- The upper plate of a six-armed drone's frame; it ties six arm roots together and carries batteries and a cover.
- Datum: centre; arms at 0°, 60° and so on.
- Arm roots: M3 threads at radius 157 and 168, 18.1 to each side. Each pushes inward with up to 0.9 kN.
- Side panels at 30°, 90° and so on: tabs 12 x 2 mm, 164 out, 35 to each side.
- Battery tray posts, M3: (±80, ±70).
- Two sockets 20 x 42 mm, 146 out at ±30°, screws ±26; fuse holder 22 x 62 mm at x 135, screws ±36.
- Cover: rim seat between radius 175 and 192; three M3 studs at radius 184, 5.6° past the arms at 0°, 120° and 240°; a latch nut, 6.4 mm, at radius 181.5 and 90°.
- Below: a 132 mm round board and six speed controllers, 66 x 38 mm, must lift out, and fingers must reach plugs 111 to 123 from the centre on every arm line.
- Outdoors; 200 a year.

This is a flat plate with many openings, and 200 a year justify no press tool. I laser-cut it from 2 mm 6061 and anodise it.

A radius of 189 mm covers the arm roots' screws and supports the cover's rim. The 150 mm hatch passes the board with 9 mm to spare all round. Six windows, 48 mm wide, start at radius 88 and give fingers access to the plugs. Five are 50 mm long; the one at 0° is 28 mm, so that it stops short of the fuse holder. It ends at radius 116 and bares only the first 5 mm of its plugs; they lie 32 mm below the plate, so fingers reach the rest at a slant.

The push of the arms has to go round these windows. A ring 13 mm wide remains inside them, and spokes at least 46 mm wide between them. Just inside each root lies an opening wider than the root's 42 mm, so I let the band outside the openings take the push alone, as a ring of 173 mm radius that is 32 mm wide at its narrowest, less the holes. Equal pushes bend it little; the worst case is two opposite arms that push with 0.9 kN while the others don't. At those two the ring then has no compression, but a moment of 0.318 x 900 x 173 = 49 500 Nmm. That makes 6 x 49 500 / (2 x 32²) = 145 MPa, against a yield strength of about 240 MPa for 6061-T6.

The rim and the larger openings get a 0.3 mm chamfer on both faces, because hands and leads touch them.

The model, in build123d:

```python
"""Upper deck."""

import math
from build123d import *

UPPER_T = 2
ARM_ANGLES = range(0, 360, 60)
PANEL_ANGLES = range(30, 360, 60)
UPPER_R = 189
EDGE_BREAK, OPENING_GIRTH = 0.3, 50  # the rim and the openings of more than that girth are chamfered
PANEL_AT = 164
PANEL_T = 2
TAB_AT = 35
TAB_W = 12
TAB_PLAY = 0.2
HATCH_D, WINDOW_FROM, WINDOW_W = 150, 88, 48  # the board and the speed controllers come out by the hatch
WINDOW_LENGTHS = (28, 50, 50, 50, 50, 50)  # fingers reach the plugs of each arm; the first stops short of the fuse
DOME_STUD_ARMS = (0, 120, 240)
DETENT_R = 181.5
DETENT_ANGLE = 90
CLINCH_HOLE = 6.4
PIVOT_R = 203
BLOCK_W = 42
FORK_W = 30.4
CHEEK_Y = (BLOCK_W + FORK_W) / 4
TOP_SCREWS, BOTTOM_SCREWS, BLOCK_DOWELS = ([(x, side * CHEEK_Y) for x in row for side in (1, -1)] for row in ((-46, -35), (-37.5, -24), (-47,)))
DOME_STUD = (-20, CHEEK_Y)
MAIN_ANGLES = (30, -30)
PLUG_R = 146
PLUG_L = 42
PLUG_W = 20
PLUG_SCREW_AT = 26
FUSE_X = 135
FUSE_L = 62
FUSE_W = 22
FUSE_SCREW_AT = 36
TRAY_POSTS = [(x, y) for x in (80, -80) for y in (70, -70)]
CLEAR = {3: 3.2, 4: 4.2, 5: 5.2}


def polar(r, angle, across=0):
    """x and y of the point r along that direction and across to its left."""
    c, s = math.cos(math.radians(angle)), math.sin(math.radians(angle))
    return r * c - across * s, r * s + across * c


def at_root(angle, x, y):
    return polar(PIVOT_R + x, angle, y)


UPPER_SCREWS, LOWER_SCREWS, DECK_DOWELS = ([at_root(a, x, y) for a in ARM_ANGLES for x, y in places] for places in (TOP_SCREWS, BOTTOM_SCREWS, BLOCK_DOWELS))
DOME_STUDS = [at_root(a, *DOME_STUD) for a in DOME_STUD_ARMS]
DETENTS = [polar(DETENT_R, DETENT_ANGLE + a) for a in DOME_STUD_ARMS]
PANEL_UNITS = [*[(Rot(0, 0, a) * Pos(PLUG_R, 0), PLUG_W, PLUG_L, PLUG_SCREW_AT) for a in MAIN_ANGLES], (Pos(FUSE_X, 0), FUSE_W, FUSE_L, FUSE_SCREW_AT)]


def tab_slots():
    with BuildSketch() as slots:
        with PolarLocations(PANEL_AT, 6, PANEL_ANGLES[0]):
            with Locations((0, TAB_AT), (0, -TAB_AT)):
                SlotCenterToCenter(TAB_W, PANEL_T + TAB_PLAY, rotation=90)
    return slots.sketch


def break_edges(deck):
    """The rim and the openings that hands and leads meet, on both faces."""
    chamfer([edge for face in deck.faces().filter_by(Plane.XY) for wire in face.wires() if wire.length > OPENING_GIRTH for edge in wire.edges()], EDGE_BREAK)


def upper_deck_blank():
    with BuildPart() as deck:
        with BuildSketch():
            Circle(UPPER_R)
            Circle(HATCH_D / 2, mode=Mode.SUBTRACT)
            add(tab_slots(), mode=Mode.SUBTRACT)
            for angle, length in zip(ARM_ANGLES, WINDOW_LENGTHS):
                with Locations(Rot(0, 0, angle) * Pos(WINDOW_FROM + length / 2, 0)):
                    RectangleRounded(length, WINDOW_W, 8, mode=Mode.SUBTRACT)
            for places, d in ((UPPER_SCREWS + DOME_STUDS + TRAY_POSTS, CLEAR[3]), (DETENTS[:1], CLINCH_HOLE)):
                with Locations(*places):
                    Circle(d / 2, mode=Mode.SUBTRACT)
            for place, width, length, screw_at in PANEL_UNITS:  # two battery sockets and the fuse holder
                with Locations(place):
                    RectangleRounded(width + 0.4, length + 0.4, 2.2, mode=Mode.SUBTRACT)
                    with GridLocations(0, 2 * screw_at, 1, 2):
                        Circle(CLEAR[3] / 2, mode=Mode.SUBTRACT)
        extrude(amount=UPPER_T)
    return deck.part


with BuildPart() as deck:
    add(upper_deck_blank())
    break_edges(deck)

result = deck.part
```
